- An 80 kg robot hangs from this piece: one lifting eye takes the hoist, the other a safety line.
- Datum: the robot's centre line; z from the pelvis.
- Eyes: M8, shank 13 mm, collar 20 across; at x ±142, y 62, seated at z 548.
- Frame: two 8 mm side plates, with inner faces at x ±90 and tops at z 524. Two M6 screws come through each from outside, at y 62, z 488 and 512, and reach 10 mm past the inner face.
- The roof plate ends at y 48.
- Rear covers slide on round the eyes. Their slots are 22 mm wide, end at y 73 and begin at z 528.
- Either eye alone must bear four times the weight, 3,140 N.
- 10 a year.

The eyes stand 52 mm outside the side plates' inner faces. On separate brackets, that lever would try to peel the screws out of each plate. One beam across both plates turns it into a pair of forces: with 3,140 N on one eye, the near plate takes 3,140 × 232 / 180 = 4.0 kN and the far one 0.9 kN, both as shear on the M6 screws.

The beam is 20 mm wide, like the eyes' collars, and 12 mm high. Its ends are 20 mm across too, so the 22 mm slots pass them. The worst section is where the beam crosses the plate: 3,140 N × 47.8 mm / 480 mm³ = 313 MPa. 7075-T6 yields near 500; ordinary 6061, near 275, would bend.

Legs 10 mm thick hang inside the plates and hold the M6 threads. A 12 mm radius eases each inner corner, and 4.2 mm the outer one.

Round bosses lift the eyes to their seats and give the M8 threads 19 mm of depth. The whole piece is milled from one block.

The model, in CadQuery:

```python
"""Lifting beam."""

import cadquery as cq

SIDE_X = 90
EYE_AT = cq.Vector(142, 62, 548)  # a ring on each shoulder takes the hoist and the safety line
EYE = (20, 36, 20, 6)
BEAM_Z, BEAM_LEG, BEAM_END_T = (529, 541), 10, 5  # the lifting beam, and the thickness of its legs and of its square ends
BEAM_BOLTS_M, BEAM_BOLTS_Z = 6, (488, 512)


def both_sides(*corners):
    """Corners given for the +x half, followed by their mirror images."""
    return [*corners, *((-x, z) for x, z in reversed(corners))]


def make_lifting_beam():
    """Joins both eyes, so that their pull reaches the side plates as shear. It bears four times the robot's weight on one eye."""
    (under, top), r, foot, leg = BEAM_Z, EYE[2] / 2, BEAM_BOLTS_Z[0] - 9, SIDE_X - BEAM_LEG
    eyes = [(EYE_AT.x, EYE_AT.y), (-EYE_AT.x, EYE_AT.y)]

    lifter = (
        cq.Workplane("XZ", origin=(0, EYE_AT.y, 0))
        .polyline(both_sides((EYE_AT.x, top), (EYE_AT.x, under), (SIDE_X, under), (SIDE_X, foot), (leg, foot), (leg, under)))
        .close()
        .extrude(r, both=True)
    )
    for side in (1, -1):
        for x, radius in ((SIDE_X, 4.2), (leg, 12)):
            corner = cq.selectors.NearestToPointSelector((side * x, EYE_AT.y, under))
            lifter = lifter.edges("|Y").edges(corner).fillet(radius)

    base = cq.Workplane("XY", origin=(0, 0, under)).pushPoints(eyes)
    lifter = (
        lifter
        .union(base.circle(r).extrude(EYE_AT.z - under))
        .union(base.rect(2 * r, 2 * r).extrude(BEAM_END_T))
        .cut(base.circle(8 / 2).extrude(EYE_AT.z - under))
    )

    bolts = (
        cq.Workplane("YZ")
        .pushPoints([(EYE_AT.y, z) for z in BEAM_BOLTS_Z])
        .circle(BEAM_BOLTS_M / 2)
        .extrude(SIDE_X, both=True)
    )
    return lifter.cut(bolts)


result = make_lifting_beam()
```
